In a spring balancer, a piston has to pull on an eye outside the housing, and this part joins them. Datum is the piston's seat, which faces backwards at the floor of a recess 74 mm wide and 10 mm deep. From there a 56.2 mm bore runs forward through the piston. Two bronze bushes of 56 mm bore guide your part from 316 to 356 mm and from 446 to 486 mm ahead of the seat at rest, with a wiper just beyond. The eye's flat face comes 497 mm ahead, and an M24 stud from it enters your part by 40 mm. The stroke is 260 mm forwards, and the pull rises from 9.5 to 32 kN. The eye is tightened with 600 Nm, and only the rear end can be reached to hold against that. The front end works in dust and oil mist. Yearly need: 1,500.

Tension hardly matters here: 32,000 N over the 2,000 mm² left around the stud's thread is 16 MPa. The bushes set the diameter. I turn the rod from quenched and tempered 42CrMo4 and grind it to 55.896 mm. Hard chrome, 12 µm thick, brings it to 55.92 mm, which leaves 0.08 mm to slide in, and protects the surface that runs out through the wiper.

A head 72 mm wide and 10 mm thick fills the piston's recess flush and carries the pull on its front face at under 25 MPa. No nut or cross pin is needed at that end. Right beside the head, the shank has a groove 2 mm wide and 0.5 mm deep, with corner radii of 0.4 mm. Without it, the shank would have to meet the head in a square corner, which neither tool nor grinding wheel can leave: the piston's bore has only 0.14 mm of room round the rod, so a corner radius of 0.4 mm would hold the head 0.1 mm off its seat. The groove leaves 2,050 mm² around the key's socket, still more than there is around the stud's thread.

A 19 mm hexagon socket, 14 mm deep, is broached into the head, so a key can hold the rod while the eye is tightened. The 19.5 mm round hole that is drilled first goes 5 mm deeper, and takes the chips that the broach pushes ahead of it. At the front the M24 thread is 46 mm deep, 6 mm more than the stud needs.

CAD program (CadQuery, mm):

```python
"""Pull rod. z runs forwards, and the piston's seat lies at z = -4. A key in the head's hexagon holds the rod while the eye is tightened on the stud, to 600 N m with threadlocker."""

import math
import cadquery as cq

SHOULDER_X = 320
SHOULDER_Z = 780
PITCH = {3: 0.5, 4: 0.7, 5: 0.8, 6: 1, 8: 1.25, 10: 1.5, 12: 1.75, 16: 2, 24: 3}
TRUNNION_X = -370
TRUNNION_Z = 635
EAR_R = 240
PISTON_AT = -100
PISTON_T = 14
ROD_HEAD = (72, 10)
ROD_KEY = (19, 14)
STUD_IN_ROD = 40
ROD_D = 56
ROD_THREAD = 24
EYE_NECK = 72


def polar(r, angle):
    return r * math.cos(math.radians(angle)), r * math.sin(math.radians(angle))


def turn(profile):
    """Revolves points (radius, height) about the z axis."""
    return cq.Workplane("XZ").polyline(profile).close().revolve(360, (0, 0, 0), (0, 1, 0))


DEAD_CENTRE = math.degrees(math.atan2(SHOULDER_Z - TRUNNION_Z, SHOULDER_X - TRUNNION_X))


def balancer_at(lean):
    """Length from trunnions to eye, and slope, with the lower arm leaning so far forward."""
    u, v = polar(EAR_R, 180 + DEAD_CENTRE - lean)
    run, rise = SHOULDER_X + u - TRUNNION_X, SHOULDER_Z + v - TRUNNION_Z
    return math.hypot(run, rise), math.degrees(math.atan2(rise, run))


SHORTEST = balancer_at(0)[0]
ROD_LENGTH, ROD_SHANK = SHORTEST - EYE_NECK - PISTON_AT, ROD_D - 0.08
ROD_NECK = ROD_HEAD[1] - PISTON_T
UNDERCUT_W, UNDERCUT_DEPTH, UNDERCUT_R = 2, 0.5, 0.4  # groove beside the head, whose corner radii stay clear of the piston's bore
UNDERCUT_FLOOR = ROD_SHANK / 2 - UNDERCUT_DEPTH
ROD = [(0, -PISTON_T), (ROD_HEAD[0] / 2, -PISTON_T), (ROD_HEAD[0] / 2, ROD_NECK), (UNDERCUT_FLOOR, ROD_NECK), (UNDERCUT_FLOOR, ROD_NECK + UNDERCUT_W),
       (ROD_SHANK / 2, ROD_NECK + UNDERCUT_W), (ROD_SHANK / 2, ROD_LENGTH), (0, ROD_LENGTH)]

rod = (
    turn(ROD)
    .edges(cq.selectors.RadiusNthSelector(0)).fillet(UNDERCUT_R)  # undercut
    .edges(cq.selectors.RadiusNthSelector(-1)).chamfer(1)  # head
    .edges(">Z").chamfer(1)
)

# Stud
thread_r = ROD_THREAD / 2
core = thread_r - PITCH[ROD_THREAD] / 2
thread_end = ROD_LENGTH - STUD_IN_ROD - 6
core_end = thread_end - 2 * PITCH[ROD_THREAD]
stud = turn([(0, ROD_LENGTH), (thread_r, ROD_LENGTH), (thread_r, thread_end), (core, thread_end), (core, core_end), (0, core_end - 0.6 * core)])

# Key socket
socket_r = (ROD_KEY[0] + 0.5) / 2
socket_end = -PISTON_T + ROD_KEY[1] + 5
socket = turn([(0, -PISTON_T), (socket_r, -PISTON_T), (socket_r, socket_end), (0, socket_end + 0.6 * socket_r)])
key = cq.Workplane("XY", origin=(0, 0, -PISTON_T)).polygon(6, ROD_KEY[0] / math.cos(math.radians(30))).extrude(ROD_KEY[1])

result = rod.cut(stud).cut(socket).cut(key)
```
